Woven cane runs up one side of a cabinet, over its round top and down the other, and its long cut edge has to be hidden and clamped. The weave's outer face is 400.5 mm from the cabinet's middle on the straight sides, and at the same radius over the top, about a centre 1,410 mm above the floor. The weave starts 150 mm above the floor.

Seen from the front arch's plane, the cut edge lies 17 mm back. A 12 mm round bead lies under the weave, centred 19.7 mm back, and takes the nails. Lashings on the legs reach 9 mm back at this radius. Hands and clothes brush past. The rear edge is the same, so 800 are needed yearly.

A joint in this strip would be a loose end for clothes to catch, so it goes over the whole cabinet in one length of about 3.8 m. It is flat bamboo cane, steamed and bent.

The section is 12 × 2.5 mm. Being thin, it follows the curve with little strain: 1.25 / 402, or 0.3%, at its surface. The 12 mm width, centred 19 mm back, covers the last 8 mm of weave and 4 mm beyond the cut edge. It stays 4 mm clear of the lashings.

That position also puts the strip's middle over the bead, so nails through it find wood. The edges are rounded to 1 mm for hands and clothes. Both ends stop level with the weave's lower edge.

The model, in FreeCAD:

```python
"""Cover strip. z = 0 is the floor and x = 0 the cabinet's middle; y = 0 is the strip's own middle, 19 mm behind the front arch's plane."""

from math import sqrt
import FreeCAD as App
import Part
from FreeCAD import Vector

POLE = 28
SLIM = 22
LEG_X = 388
BASE_Z = 140
PITCH, SHELF_PITCH = 182, 362
SHELF_LEVELS = [BASE_Z + 3 * PITCH + SHELF_PITCH * k for k in range(3)]
SPRING_Z = SHELF_LEVELS[-1]
SIDE_X = LEG_X - (POLE - SLIM) / 2  # side rails lie flush with the inside of the legs
BEAD = 12
WEB_R = SIDE_X + SLIM / 2 + 1.5  # the webbing passes over the lashings
BEAD_R = WEB_R - BEAD / 2
END_BEAD_Z = BASE_Z + sqrt(((SLIM + BEAD) / 2) ** 2 - (BEAD_R - SIDE_X) ** 2)
WEB_T = 3
WEB_Z = END_BEAD_Z - BEAD / 2
COVER_W, COVER_T, COVER_EDGE = 12, 2.5, 1
COVER_R = WEB_R + WEB_T + COVER_T / 2

left = Part.makeBox(
    COVER_T,
    COVER_W,
    SPRING_Z - WEB_Z,
    Vector(-COVER_R - COVER_T / 2, -COVER_W / 2, WEB_Z),
)
left = left.makeFillet(COVER_EDGE, [e for e in left.Edges if e.BoundBox.ZLength > 1])
right = left.translated(Vector(2 * COVER_R, 0, 0))

section = max(left.Faces, key=lambda f: f.CenterOfMass.z)
arch = section.revolve(Vector(0, 0, SPRING_Z), Vector(0, 1, 0), 180)

cover = arch.multiFuse([left, right]).removeSplitter()

result = cover
Part.show(result)
```
